Each stator tooth needs an insulating end piece that carries the winding round the end of its steel stack. Measure x outward from the motor axis and height from the stack's end face.

The tooth is 4.2 mm wide from x = 15.7 to 22.9. Its tip widens to 6.2 mm and ends at the 14.5 mm bore radius. A 1.5 mm hole at x = 23.7 is free for locating. Twelve teeth stand round the axis, 30° apart. Film 0.25 mm thick lines both flanks and stands 2 mm past the stack; it must lie under the wire. The coil is 0.4 mm wire at 0.43 mm pitch, six layers deep at the yoke and four toward the tip, wound at about 5 N.

Your part and the end turns must stay within 6.5 mm of the stack. At the motor's rear end a flat wiring board will lie on these parts. Epoxy later buries the part, and the winding runs above 100 °C. We need 1.2 million a year.

The wire has to turn the corner without touching steel and without sliding off the tooth. I injection mould the part in flame-retardant, glass-filled PBT, which suits the heat and the number.

A saddle as wide as the tooth, 4.2 mm, continues its flanks. It is 2.8 mm high: 2 mm of straight side for the film's overlap, then a 0.8 mm radius for the wire. Six layers add 6 × 0.43 = 2.6 mm, so the coil tops out at 5.4 mm. The two guides are therefore both 5.5 mm high, which also lets the wiring board lie flat. The inner one follows the tooth tip and stays outside the bore; the outer one is 1 mm thick and 11.2 mm wide, to hold the deeper layers.

A tapered peg, 2 mm long and under 1.4 mm across, drops into the stack's hole and holds the place until the coil clamps the part. One round peg does not stop the part from turning, so until then the winding jig must keep the inner guide in line with the tooth tip. The guides have 0.6° of draft, and the mould parts at the face that lies on the stack.

The part in FreeCAD (millimetres):

```python
"""Tooth insulator. Carries the tooth's outline on past the stack, under the liners' ends: a saddle between two guides, pegged into the stack"""

from math import radians, tan

import FreeCAD as App
import Part
from FreeCAD import Vector

STATOR_BORE = 29
TOOTH_W, TIP_W, TIP_ROOT, TIP_SLOPE, YOKE_AT = 4.2, 6.2, 15.7, 30, 22.9
PEG_AT = 23.7
PEG_HOLE = 1.5
LINER_LAP = 2
SADDLE_R, GUIDE_H, GUIDE_T, GUIDE_W = 0.8, 5.5, 1, 11.2
SADDLE_H, SADDLE_END = LINER_LAP + SADDLE_R, PEG_AT + 1
DRAFT = 0.6


def slope(angle):
    return tan(radians(angle))


def drafted(outline, start, end, angle):
    """A prism that narrows from z = start to z = end, as a die or mould wants it."""
    # outline: the corners of a convex polygon, counterclockwise
    points = [Vector(x, y, start) for x, y in outline]
    inset = abs(end - start) * slope(angle)
    up = Vector(0, 0, 1)
    narrowed = []
    for i, point in enumerate(points):
        n1 = up.cross(point - points[i - 1]).normalize()
        n2 = up.cross(points(i + 1) - point if callable(points) else points[(i + 1) % len(points)] - point).normalize()
        narrowed.append(point + (n1 + n2) * (inset / (1 + n1.dot(n2))) + Vector(0, 0, end - start))
    wires = [Part.makePolygon(corners + corners[:1]) for corners in (points, narrowed)]
    return Part.makeLoft(wires, True, True)


flank, tip, start = TOOTH_W / 2, TIP_W / 2, TIP_ROOT - GUIDE_T / 2
side = [(STATOR_BORE / 2 - 2, tip), (TIP_ROOT - (tip - flank) * slope(TIP_SLOPE), tip), (TIP_ROOT, flank)]

tip_guide = drafted([(x, -y) for x, y in side] + side[::-1], 0, GUIDE_H, DRAFT)
bore = Part.makeCone(STATOR_BORE / 2, STATOR_BORE / 2 + GUIDE_H * slope(DRAFT), GUIDE_H)
# the cone's seam is turned away from the tooth
tip_guide = tip_guide.cut(bore.rotated(Vector(0, 0, 0), Vector(0, 0, 1), 180))

yoke_guide = drafted(
    [
        (YOKE_AT, -GUIDE_W / 2),
        (YOKE_AT + GUIDE_T, -GUIDE_W / 2),
        (YOKE_AT + GUIDE_T, GUIDE_W / 2),
        (YOKE_AT, GUIDE_W / 2),
    ],
    0, GUIDE_H, DRAFT,
)

saddle = Part.makeBox(SADDLE_END - start, TOOTH_W, SADDLE_H, Vector(start, -flank, 0))
shoulders = [
    e for e in saddle.Edges
    if e.CenterOfMass.z > SADDLE_H - 0.01 and abs(e.CenterOfMass.y) > flank - 0.01
]
saddle = saddle.makeFillet(SADDLE_R, shoulders)

peg = Part.makeCone(PEG_HOLE / 2 - 0.15, PEG_HOLE / 2 - 0.06, 2, Vector(PEG_AT, 0, -2))

result = saddle.multiFuse([tip_guide, yoke_guide, peg]).removeSplitter()
Part.show(result)
```
